Until its cable is fitted, a motor's power receptacle needs protection from dust and knocks in the carton and on the assembly line. The receptacle is a stiff plastic shroud that stands 6 mm out of a flat face, 17 x 8.6 mm outside at its foot, with 1.6 mm corners and 0.6 degrees of draft. Its longest contact ends 5.8 mm above the face. The protection must stay on when the motor is handled, come off with two fingers and leave nothing behind; it isn't asked to hold back liquid. It may stand up to 11 mm off the face. We ship 100,000 motors a year.

The shroud has no groove or catch, so the cap has to hold by its own grip. That calls for something soft: a TPE cap, injection moulded, that stretches over the shroud.

Its mouth is 16.7 x 8.3 mm, 0.3 mm smaller than the shroud each way. The stretch is under 4% on the short side, enough to stay on and easy to pull off. The inside follows the shroud's draft, so it grips along the whole height.

The side walls are about 1 mm thick. The straight part inside is 6.4 mm deep, so the rim reaches the flat face before the top touches the shroud, and the contacts stay clear. The top slopes in from all four sides and ends 8.2 mm above the face. Outside the cap is 18.8 x 10.4 mm at the rim, with its upper edge rounded to 1 mm for the fingers. The mould parts at the rim and needs no slide.

The part in build123d (millimetres):

```python
"""Power cap."""

import math
from build123d import *

def lean(length, draft):
    return length * math.tan(math.radians(draft))


LEAD_IN = 0.3
POWER_SHROUD = (17, 8.6, 6)
SHROUD_R = 1.6
SHROUD_DRAFT = 0.6
CAP_WALL, CAP_GRIP, CAP_EDGE_R = 0.9, 0.15, 1
POWER_CAP = (7, 1.2, 2)


def cap_solid(length, width, radius, side, rise, inset):
    narrower = lean(side, SHROUD_DRAFT)
    with BuildPart() as solid:
        for z, less, r in ((0, 0, radius), (side, narrower, radius - narrower), (side + rise, inset, radius / 2)):
            with BuildSketch(Plane.XY.offset(z)):
                RectangleRounded(length - 2 * less, width - 2 * less, r)
        loft(ruled=True)
    return solid.part


def cap_room(on, side, rise, inset):
    return cap_solid(on[0] - 2 * CAP_GRIP, on[1] - 2 * CAP_GRIP, SHROUD_R - CAP_GRIP, side - CAP_WALL + LEAD_IN, rise - LEAD_IN, inset - CAP_WALL)


on = POWER_SHROUD
top = POWER_CAP

with BuildPart() as cap:
    add(cap_solid(on[0] + 2 * CAP_WALL, on[1] + 2 * CAP_WALL, SHROUD_R + CAP_WALL, *top))
    fillet(cap.edges().filter_by_position(Axis.Z, top[0] - 0.01, top[0] + 0.01).filter_by(Plane.XY), CAP_EDGE_R)
    add(cap_room(on, *top), mode=Mode.SUBTRACT)

result = cap.part
```
